- Job: main carrier of a pluggable optical transceiver; 200,000 a year; 0 to 70 °C.
- Datum: x back from the cage's mouth, where it stops; z up from the module's underside; y from the centreline.
- Front: two LC ports (IEC 61754-20), axes y ±3.125, z 4.2, catches at x −3.8.
- Optics: 2.9 mm necks on those axes, grooved from x 5.7 to 6.65 between 4.0 flanges; cans to x 14. A clamp below takes a 1.6 screw at x 8.5.
- Board: top at z 3.25, x 14.8 to 44.3, 12 wide, 9.2 from x 34.5; 1.6 screw at x 32.8; edge notches of 1.15 radius centred at x 26, y ±6.6.
- A 0.1 sheet sleeve, 13.55 x 8.55 outside, slides on from the rear. Its lips turn down at y ±5.4 to z 7.3, from x 16.1 back; grounding tabs, 2.0 wide at y ±2.7, spring in at their tips, x 4.4; side tabs at x 19.8, z 4.8 and straps at x 33.9, z 1.8 are bent in to lock it. A 0.1 label, 9.2 wide, lies on top from x 11.7 to 46.8.
- Wire handle: 0.8 pivot at x −6.1, z −0.45; legs 12.4 apart inside; opens 93°; its 2.0 grip snaps shut on top at x −4.5.
- Latch lever: 3.8 wide, 1.5 pins at x −1.9, z −0.45; brings 90 N rearward.

So many positions must agree that one casting should hold them all: hot-chamber die-cast zinc, nickel plated. The ports may have no draft, so a slide forms them; the inside opens downward with 0.5 to 1° of draft. Some faces are still drawn straight, among them those of the latch channel, the hatch and the bulkhead's slot; they need 0.5° too, which widens them by at most 0.03 a side.

- **Pivots:** open forks let wire and pins drop in from below. The prongs are cast straight, 0.9 and 1.6 apart, since lips cast under the pins would leave throats of 0.52 and 0.98 that the 0.8 wire and 1.5 pins can't pass. Each prong has a rib along its end's inner edge, 0.5 thick and 0.13 high for the wire or 0.32 for the pins, which is staked into such a lip once they are in. The lever's rear prongs are 1.0 x 1.6 and see 45 N x 0.45 / 0.267 = 76 MPa, well under zinc's yield of about 221.
- **Optics:** half saddles of 3.0 bear on the necks' crowns, and a 0.85 wall stands in each groove.
- **Board:** side walls and a boss seat it, two lugs enter its edges, and a slotted bulkhead centres the tongue.
- **Screws:** cored 1.35 pilots leave the 1.6 threads 0.125 a side to form.
- **Nose:** a 0.4 ridge catches the grip, two shoulders stop the open handle, and two feet, 1.5 deep, meet the cage.

CAD program (CadQuery, mm):

```python
"""Body.

The bail is the wire handle, the rocker the latch lever and the shell the sheet sleeve; "lever" here is the LC plug's own.
"""

from math import radians, tan
import cadquery as cq

WIDTH, HEIGHT, LENGTH, UNDER = 13.55, 8.55, 47.5, 1.5
FLOOR_END, OPEN_W = 37.1, 11.9  # open underneath from here
CARD_Z = 2.25
CARD_T = 1.0
CARD_W = 9.2
PORT, PORT_PITCH, AXIS_Z = 4.69, 6.25, 4.2
PORT_YS = (PORT_PITCH / 2, -PORT_PITCH / 2)  # transmit, receive
PORT_FLOOR, PORT_SIDE = AXIS_Z - PORT / 2, (PORT_PITCH + PORT) / 2
KEY_W, KEY_Z, LEVER_W, RAIL_Z, EAR_Z = 3.5, 7.6, 2.7, 7.15, 7.9
MOUTH_X, SHOULDER_X, CATCH_X, WINDOW_END = -7.7, -5.6, -3.8, -1.6
KEY_STEP_X, KEY_END_Z, LEAD_IN = 3.3, 7.45, 0.2  # the keyway is lower over the lever's root
SHEET = 0.1
BEND_R = 0.4
SHELL_END = 47.2
SLIT = 0.4
TAB_Y = 2.7
TAB_W = 2.0
TAB_WINDOW = (3.9, 9.5)
TAB_ROOM_L, TAB_ROOM_Z = 3.5, 8.05  # in the body, under the tabs' tips
VEE_X, VEE_END, VEE_Y = 10.7, 15.5, 6.1
LIP_X, LIP_Y, LIP_Z = 16.1, 5.4, 7.3
LOCK_X = 20.2
TAIL = [(FLOOR_END, 0.6), (45.0, 1.0), (SHELL_END, 2.7)]  # lower edge of the side walls
DRAFT, PLAY, EDGE_R, ROOT_R, FIT = 1, 0.03, 0.2, 0.4, 0.1
INSET = SHEET + PLAY
NOSE_L, NOSE_W, NOSE_BEVEL = 8.8, 13.7, (0.8, 0.3)
RECESS_X, RECESS_Y, CHEEK_R, CHEEK_Z = -7.4, PORT_SIDE + 0.6, 1.0, 6.1
RIDGE_R, RIDGE_H = 0.3, 0.4  # the grip snaps over it
FOOT_L, FOOT_W, FOOT_Y = 1.4, 1.4, 5.8
ROOF_Z, ROOF_Y = 7.9, 4.85
CEILING_Z, CAN_ROOM, CAN_ROOM_W, WALL_Y, WALL_END = 6.5, 0.7, 10.2, 5.7, 47.0
NECK_END, ARCH_Z, ARCH_END, SEAT_Z, LEG_X = 10.0, 5.9, LOCK_X - 0.2, CARD_Z + CARD_T, 34.6
WALL_EDGE = [(NECK_END, 0), (NECK_END + ARCH_Z * tan(radians(DRAFT)), ARCH_Z), (ARCH_END - 0.05, ARCH_Z), (ARCH_END, SEAT_Z), (LEG_X, SEAT_Z),
             (LEG_X + 0.1, 0), (FLOOR_END - 0.7, 0), *[(x, z + FIT) for x, z in TAIL]]  # lower edge of the side walls
SADDLE_X, SADDLE_T, SADDLE_D, HATCH_X, CLAMP_X = 5.7, 0.85, 3.0, 1.9, 8.5  # for the optics
CHANNEL_X, CHANNEL_END, CHANNEL_W, CHANNEL_Z = -8.1, -1.6, 4.0, PORT_FLOOR - 0.6  # for the latch, under the ports' floor
ARM_ROOM_Z = 2.4  # under the ports' divider, for the tipped rocker's arm
BOSS_X, BOSS_D, PILOT_D, BULKHEAD_X, BULKHEAD_T = 32.8, 3.2, 1.35, 35.9, 1.0
LUG_X, LUG_Y, LUG_R = 26.0, 6.6, 1.1  # in the board's notches
PRONG_T, PRONG_W, LIP_T = 1.0, 1.6, 0.15
RIB_T, WIRE_RIB, PIN_RIB = 0.5, 0.13, 0.32  # metal for lips that narrow the throat to 0.65 of the pin's diameter
STOP_W, STOP_L, STOP_TIP = 1.1, 2.0, 0.6  # shoulders for the open bail
WIRE = 0.8
GRIP_X = -4.5
BAIL_AT = cq.Vector(-6.1, 0, -0.45)
FORK_Y = 4.4
ROCKER_AT = cq.Vector(-1.9, 0, BAIL_AT.z)
JAW_T = 0.6
PIN_D = 1.5
FLANGE_D = 4.0
FLANGE_T = 0.7
HOLDER_X = 10.4
CLAMP_Z = 2.3
CLAMP_SCREW_L = 5
BOARD_X = 14.8
SCREW_L = 4


def both(y):
    return y, -y


def mirrored(half):
    """The closed outline whose half on one side of the x axis is given."""
    return half + [(x, -y) for x, y in half[::-1] if y]


def blocks(x, ys, z, length, width, height):
    """Boxes that start at x and z and are centred on each of ys."""
    return (
        cq.Workplane("XY", origin=(x, 0, z))
        .pushPoints([(0, y) for y in ys])
        .box(length, width, height, centered=(False, True, False))
    )


def port_room(start=-NOSE_L - 1):
    """The room of both LC ports, from start to the saddles."""
    lead_ins = (  # on the side walls and the divider
        cq.Workplane("XY", origin=(0, 0, PORT_FLOOR))
        .polyline(mirrored([(start, PORT_SIDE + LEAD_IN), (-NOSE_L, PORT_SIDE + LEAD_IN), (LEAD_IN - NOSE_L, PORT_SIDE),
                            (MOUTH_X + LEAD_IN, PORT_SIDE - PORT), (MOUTH_X, PORT_SIDE - PORT - LEAD_IN)]))
        .close()
        .extrude(EAR_Z - PORT_FLOOR)
    )
    return (
        blocks(start, PORT_YS, PORT_FLOOR, SADDLE_X - start, PORT, PORT)
        .union(blocks(start, PORT_YS, PORT_FLOOR, SADDLE_X - start, KEY_W, KEY_END_Z - PORT_FLOOR))
        # the lever's ears pass under the shoulders
        .union(blocks(start, PORT_YS, RAIL_Z, KEY_STEP_X - start, KEY_W, KEY_Z - RAIL_Z))
        .union(blocks(start, PORT_YS, RAIL_Z, CATCH_X - start, PORT, EAR_Z - RAIL_Z))
        # common mouth
        .union(blocks(start, (0,), PORT_FLOOR, MOUTH_X - start, 2 * PORT_SIDE, EAR_Z - PORT_FLOOR))
        .union(lead_ins)
    )


def forks(at, d, y, rib):
    """Two forks under the nose for a pin of diameter d.

    Drawn as cast: the rib on each prong's end is later staked flat, into a lip under the pin; the punch stops on the prongs.
    """
    r = (d + FIT) / 2
    length = r + LIP_T - at.z
    fork = (
        cq.Workplane("XZ", origin=(0, PRONG_W / 2, 0))
        .moveTo(r, -length - rib)
        .lineTo(r + RIB_T, -length - rib)
        .lineTo(r + RIB_T, -length)
        .lineTo(r + PRONG_T, -length)
        .lineTo(r + PRONG_T, 0)
        .lineTo(r, 0)
        .close()
        .extrude(PRONG_W)
        .mirror("YZ", union=True)
    )
    return fork.translate((at.x, y, 0)).union(fork.translate((at.x, -y, 0)))


def saddles(z):
    """Troughs for the necks of both optics, with room for their rear flanges."""
    room = cq.Workplane("XY")
    for x, length, d in ((SADDLE_X - FLANGE_T, HOLDER_X - SADDLE_X + FLANGE_T, SADDLE_D), (SADDLE_X + SADDLE_T, FLANGE_T + 3 * FIT, FLANGE_D + 3 * FIT)):
        room = room.union(
            cq.Workplane("YZ", origin=(x, 0, 0))
            .pushPoints([(y, z) for y in PORT_YS])
            .circle(d / 2)
            .extrude(length)
        )
    return room


def nose():
    side, (bevel_l, bevel_w) = NOSE_W / 2, NOSE_BEVEL

    # Cheeks, cut back in front for the bail's arms
    cheeks = (
        cq.Workplane("XY")
        .polyline(mirrored([(0, side - bevel_w), (-bevel_l, side), (-NOSE_L, side)]))
        .close()
        .extrude(HEIGHT, taper=DRAFT)
        .edges(">Z")
        .fillet(EDGE_R)
    )
    recess = (
        cq.Workplane("XZ", origin=(0, side, 0))
        .moveTo(RECESS_X + CHEEK_R, 0)
        .radiusArc((RECESS_X, CHEEK_R), CHEEK_R)
        .lineTo(RECESS_X, CHEEK_Z)
        .lineTo(MOUTH_X + CHEEK_R, CHEEK_Z)
        .radiusArc((SHOULDER_X, KEY_Z), -1.5 * CHEEK_R)
        .lineTo(GRIP_X, HEIGHT)
        .lineTo(-NOSE_L, HEIGHT)
        .lineTo(-NOSE_L, 0)
        .close()
        .extrude(NOSE_W)
    )

    # Port block between them; its top falls away in front of the latch shoulders
    ports = blocks(-NOSE_L, (0,), 0, NOSE_L + CATCH_X, 2 * RECESS_Y, HEIGHT)
    fall = (
        blocks(SHOULDER_X - NOSE_L, (0,), RAIL_Z, NOSE_L, NOSE_W, HEIGHT)
        .edges(">X and <Z")
        .fillet(EAR_Z - RAIL_Z)
    )

    # Ridge between the lever slots: the bail springs as its grip rides over, and clicks shut behind it
    ridge = (
        cq.Workplane("XZ", origin=(SHOULDER_X, (PORT_PITCH - LEVER_W) / 2, HEIGHT))
        .moveTo(0, 0)
        .lineTo(2 * RIDGE_R, 0)
        .lineTo(2 * RIDGE_R, RIDGE_H - RIDGE_R)
        .threePointArc((RIDGE_R, RIDGE_H), (0, RIDGE_H - RIDGE_R))
        .close()
        .extrude(PORT_PITCH - LEVER_W)
    )
    return cheeks.cut(recess).union(ports).cut(fall).union(ridge)


def board_room():
    """It leaves side walls with an arch for cans and lock tabs, a seat and two lugs for the board, and a tail that backs the shell."""
    slope = tan(radians(DRAFT))
    room = cq.Workplane("XY")
    for x, width, draft in ((NECK_END, 2 * WALL_Y, DRAFT), (BULKHEAD_X, OPEN_W + CEILING_Z * slope, DRAFT / 2)):
        room = room.union(
            cq.Workplane("XY", origin=(x, 0, 0))
            .rect(LENGTH, width, centered=(False, True))
            .extrude(CEILING_Z, taper=draft)
            .edges("|X and >Z")
            .fillet(ROOT_R)
        )
    under_walls = (
        cq.Workplane("XZ", origin=(0, WIDTH, 0))
        .polyline([(SHELL_END, -1), *WALL_EDGE[::-1], (NECK_END, -1)])
        .close()
        .extrude(2 * WIDTH)
    )
    lugs = (
        cq.Workplane("XY")
        .pushPoints([(LUG_X, y) for y in both(LUG_Y)])
        .circle(LUG_R - SEAT_Z * slope)
        .extrude(2 * SEAT_Z, taper=-DRAFT)
    )
    return room.union(under_walls).cut(lugs)


def tray():
    """What lies inside the shell; but for its roof."""
    block = (
        cq.Workplane("XY", origin=(WINDOW_END, 0, INSET))
        .rect(WALL_END - WINDOW_END, WIDTH - 2 * INSET, centered=(False, True))
        .extrude(HEIGHT - 2 * INSET, taper=DRAFT / 2)
        .edges("|X")
        .chamfer(BEND_R - FIT)
        .union(blocks(FLOOR_END, (0,), CEILING_Z, LENGTH - FLOOR_END, 2 * ROOF_Y, ROOF_Z - CEILING_Z))
    )

    # Sunken roof for the label, and grooves that the shell's lips hook into and stop in
    label_room = (
        cq.Workplane("XY", origin=(0, 0, ROOF_Z))
        .polyline(mirrored([(LENGTH, WIDTH), (VEE_END, WIDTH), (VEE_END, VEE_Y), (VEE_X, 0)]))
        .close()
        .extrude(HEIGHT)
    )
    block = block.cut(label_room)
    block = block.cut(blocks(LIP_X, both((ROOF_Y + LIP_Y + INSET) / 2), LIP_Z - FIT, LENGTH, LIP_Y + INSET - ROOF_Y, HEIGHT))

    # Room into which the shell's grounding tabs spring
    block = block.cut(blocks(TAB_WINDOW[0], both(TAB_Y), TAB_ROOM_Z, TAB_ROOM_L, TAB_W + 2 * SLIT, HEIGHT))

    # Room for cans and board
    block = block.cut(board_room())
    block = block.cut(blocks(HOLDER_X - 2 * FIT, (0,), CEILING_Z, BOARD_X - HOLDER_X, CAN_ROOM_W, CAN_ROOM))

    # Boss for the board's screw
    boss = (
        cq.Workplane("XY", origin=(BOSS_X, 0, SEAT_Z))
        .circle(BOSS_D / 2)
        .extrude(CEILING_Z - SEAT_Z, taper=-DRAFT)
    )
    block = (
        block.union(boss)
        .edges(cq.selectors.NearestToPointSelector((BOSS_X, 0, CEILING_Z)))
        .fillet(ROOT_R)
    )

    # Bulkhead that screens the chips; its slot centres the card edge
    bulkhead = (
        cq.Workplane("XY", origin=(BULKHEAD_X, 0, INSET))
        .rect(BULKHEAD_T, OPEN_W + 2 * FIT)
        .extrude(CEILING_Z, taper=-DRAFT)
        .cut(blocks(BULKHEAD_X - BULKHEAD_T, (0,), 0, 2 * BULKHEAD_T, CARD_W + FIT, SEAT_Z + 2 * FIT))
    )
    return block.union(bulkhead)


body = nose().union(tray())

# Ports, latch windows and lever slots
body = (
    body.cut(port_room())
    .cut(blocks(CATCH_X, PORT_YS, RAIL_Z, WINDOW_END - CATCH_X, PORT, HEIGHT))
    .cut(blocks(CATCH_X - NOSE_L, PORT_YS, RAIL_Z, NOSE_L, LEVER_W, HEIGHT))
)

# Hatch and saddles for the optics, which lie against the saddles' crowns
holder_room = (
    cq.Workplane("XY", origin=(SADDLE_X - FIT, 0, 0))
    .rect(HOLDER_X - SADDLE_X, 2 * (PORT_SIDE + FIT), centered=(False, True))
    .extrude(AXIS_Z + FIT / 2, taper=DRAFT)
)
body = (
    body.cut(blocks(HATCH_X, (0,), 0, SADDLE_X - HATCH_X, 2 * PORT_SIDE, PORT_FLOOR + FIT))
    .cut(holder_room)
    .cut(saddles(AXIS_Z - FIT / 2))
)

# Cored pilot holes for both screws
for x, z, tip in ((BOSS_X, SEAT_Z, CARD_Z + SCREW_L), (CLAMP_X, AXIS_Z, CLAMP_Z + CLAMP_SCREW_L)):
    body = body.cut(
        cq.Workplane("XY", origin=(x, 0, z))
        .circle(PILOT_D / 2)
        .extrude(tip + 0.5 - z, taper=DRAFT / 2)
    )

# Channel for the rocker, whose upper jaw stops against its roof
channel = (
    cq.Workplane("XZ", origin=(0, CHANNEL_W / 2, 0))
    .polyline([(CHANNEL_X, 0), (SADDLE_X, 0), (SADDLE_X, ARM_ROOM_Z), (CHANNEL_END, ARM_ROOM_Z), (CHANNEL_END, CHANNEL_Z), (CHANNEL_X, JAW_T + PLAY)])
    .close()
    .extrude(CHANNEL_W)
)
body = body.cut(channel)

# Feet that stop against the cage's mouth
feet = (
    cq.Workplane("XZ", origin=(0, FOOT_Y + FOOT_W / 2, 0))
    .polyline([(-FOOT_L, 0), (-FOOT_L, -UNDER), (-FOOT_L / 2, -UNDER), (0, FOOT_L / 2 - UNDER), (0, 0)])
    .close()
    .extrude(FOOT_W)
    .mirror("XZ", union=True)
)
body = body.union(feet)

# Pivot forks, and shoulders that catch the open bail's legs
pivot = (
    cq.Workplane("XZ", origin=(ROCKER_AT.x, CHANNEL_W / 2 + PRONG_W, ROCKER_AT.z))
    .circle((PIN_D + FIT) / 2)
    .extrude(CHANNEL_W + 2 * PRONG_W)
)
face = BAIL_AT.x + (WIRE + FIT) / 2
stops = (
    cq.Workplane("XZ", origin=(0, FORK_Y + PRONG_W / 2 + STOP_W, 0))
    .polyline([(face, 0), (face, -UNDER), (face + STOP_TIP, -UNDER), (face + STOP_L, 0)])
    .close()
    .extrude(STOP_W)
    .mirror("XZ", union=True)
)
body = (
    body.cut(pivot)
    .union(forks(BAIL_AT, WIRE, FORK_Y, WIRE_RIB))
    .union(forks(ROCKER_AT, PIN_D, (CHANNEL_W + PRONG_W) / 2, PIN_RIB))
    .union(stops)
)

result = body
```
